On a robot's neck, this front cover hides the tilt drive and closes most of the round opening below; it pans 60 degrees each way with the neck. Measured from the tilt axis, the drive's yoke has its front face 14 mm ahead, and a 43 mm worm wheel turns on the axis. An 11 mm spacer leaves at each side; on the left a spring leg also swings within 15.2 mm of the axis. Head arms begin 74 mm to each side, and the monitor's lower frame swings round at 34 mm, 25 degrees each way and 3 more to its stops; with the screen upright, it is 33 to 52 mm ahead and its lower edge 20 mm below. The chest's opening, 142 mm across, is centred 29 mm ahead with its rim 51 mm below. The rear cover meets this one in the upright plane through the axis, and its M3 screws arrive 56 mm to each side, 26 mm below. Two cables, 4 and 5 mm, leave upward and forward 8 and 15 mm right of centre. Patients may touch it. Yearly: 150.

One thin shell has to combine a round lid, a flat front and a barrel round the axis, with bosses inside. At 150 a year I print it in PA12 powder, with 2.5 mm walls, and paint it.

- **Lid:** the front part of a 150 mm disc, which overlaps the opening by 4 mm against dust. Its 7 mm rim runs 2 mm above the chest as the neck pans. With the head at its present height, fingers are trapped here: when the screen tilts 25 degrees down, the room between its frame and the lid shrinks from 22 mm to 3. The lid can't sink to give that room, so I'm asking the head's designer to stand the head 28 mm higher on its arms, with a balance spring to suit; that leaves a finger 25 mm even at the stop, and makes the robot 28 mm taller. This cover fits the head at either height, but no robot should go among patients until the head is raised.
- **Barrel:** 27 mm outside radius. Inside, that clears the worm wheel by 3 mm; outside, the monitor's frame by 7.
- **Front wall:** 0.5 mm from the yoke, which keeps the neck slim.
- **Width:** 146 mm, 1 mm short of each head arm.
- **Side openings:** half-round, because the cover ends at the tilt axis and can go on from the front with the shaft in place. The right one has a 6.5 mm radius; the left one has 16 mm for the spring leg.
- **Bosses:** two of 11 mm, with 4 mm holes for hot-pressed M3 inserts.
- **Cable slots:** two in the top of the barrel, so the cables can follow the head. They are 5 and 6 mm wide, centred 7.5 and 15.5 mm right of centre, and end 5 mm short of the cover's rear edge. A single slot 20 mm wide would let a finger reach the worm wheel, 3 mm inside the barrel. The rib between them is 2.5 mm wide and 5 mm deep, and held at both ends, so a finger can't bend it aside. The cables are threaded through as the cover goes on, before they are plugged into the monitor; their plugs, 8 x 4.5 mm, pass through the slots edgeways.

The model, in CadQuery:

```python
"""Neck front."""

import cadquery as cq

PAN_Y = 128
TILT_Y = 157
TILT_Z = 1356
YOKE_LEG = 14
YOKE_BACK = 40
YOKE_TOP = 28
COIL_D = 24
NECK_D = 150
NECK_Z = 1307
NECK_RIM = 7
NECK_W = 146
NECK_BARREL = 27
NECK_WALL = 2.5
NECK_BOSSES = [(-56, -26), (56, -26)]

low = NECK_Z - TILT_Z


def neck_form(inset):
    """The neck's turning lid and the hood over the yoke, about the tilt axis."""
    half = NECK_W / 2 - inset
    barrel = cq.Workplane("YZ").circle(NECK_BARREL - inset).extrude(half, both=True)
    legs = (
        cq.Workplane("YZ")
        .moveTo(inset - YOKE_LEG - 3, low + NECK_RIM - NECK_WALL - 2 * inset)
        .rect(
            YOKE_LEG + YOKE_BACK + 3 + NECK_WALL - 2 * inset,
            -low - NECK_RIM + NECK_WALL + 2 * inset,
            centered=False,
        )
        .extrude(half, both=True)
    )
    top = (
        cq.Workplane("YZ")
        .moveTo(inset - NECK_WALL - 1, 0)
        .rect(YOKE_BACK + 2 * NECK_WALL + 1 - 2 * inset, YOKE_TOP + 6 - inset, centered=False)
        .extrude(half, both=True)
        .faces(">Z")
        .edges("|X")
        .fillet(6 - inset)
    )
    lid = (
        cq.Workplane("XY", origin=(0, PAN_Y - TILT_Y, low - inset))
        .circle(NECK_D / 2 - inset)
        .extrude(NECK_RIM)
    )
    return barrel.union(legs).union(top).union(lid)


part = neck_form(0).cut(neck_form(NECK_WALL))

# under the hood, the lid's rim ends square and at its full thickness
part = part.cut(
    cq.Workplane("XY", origin=(0, -YOKE_LEG, low))
    .box(NECK_D, NECK_D, NECK_RIM - NECK_WALL, centered=(True, False, False))
)

# the front half only
part = part.intersect(cq.Workplane("XZ").rect(2 * NECK_D, 2 * NECK_D).extrude(NECK_D))

part = part.union(cq.Workplane("XZ").pushPoints(NECK_BOSSES).circle(5.5).extrude(YOKE_LEG + 1))
part = part.cut(cq.Workplane("YZ").circle(6.5).extrude(NECK_W, both=True))
part = part.cut(cq.Workplane("YZ").circle(COIL_D / 2 + 4).extrude(NECK_W))  # for the balance spring's leg
part = part.cut(cq.Workplane("XZ").pushPoints(NECK_BOSSES).circle(4 / 2).extrude(9))

# a deep rib between the cables' slots
rib = (
    cq.Workplane("YZ", origin=(-12.5, 0, 0))
    .circle(NECK_BARREL - 1)
    .circle(NECK_BARREL - 5)
    .extrude(2.5)
    .intersect(
        cq.Workplane("YZ", origin=(-12.5, 0, 0))
        .moveTo(-NECK_BARREL, 0)
        .rect(NECK_BARREL, NECK_BARREL, centered=False)
        .extrude(2.5)
    )
)
part = part.union(rib)

for x, width in ((-7.5, 5), (-15.5, 6)):  # ways for the head's cables, too narrow for a finger
    part = part.cut(cq.Workplane("XY", origin=(x, -18.5, NECK_BARREL - 5)).box(width, 27, 30))

result = part
```
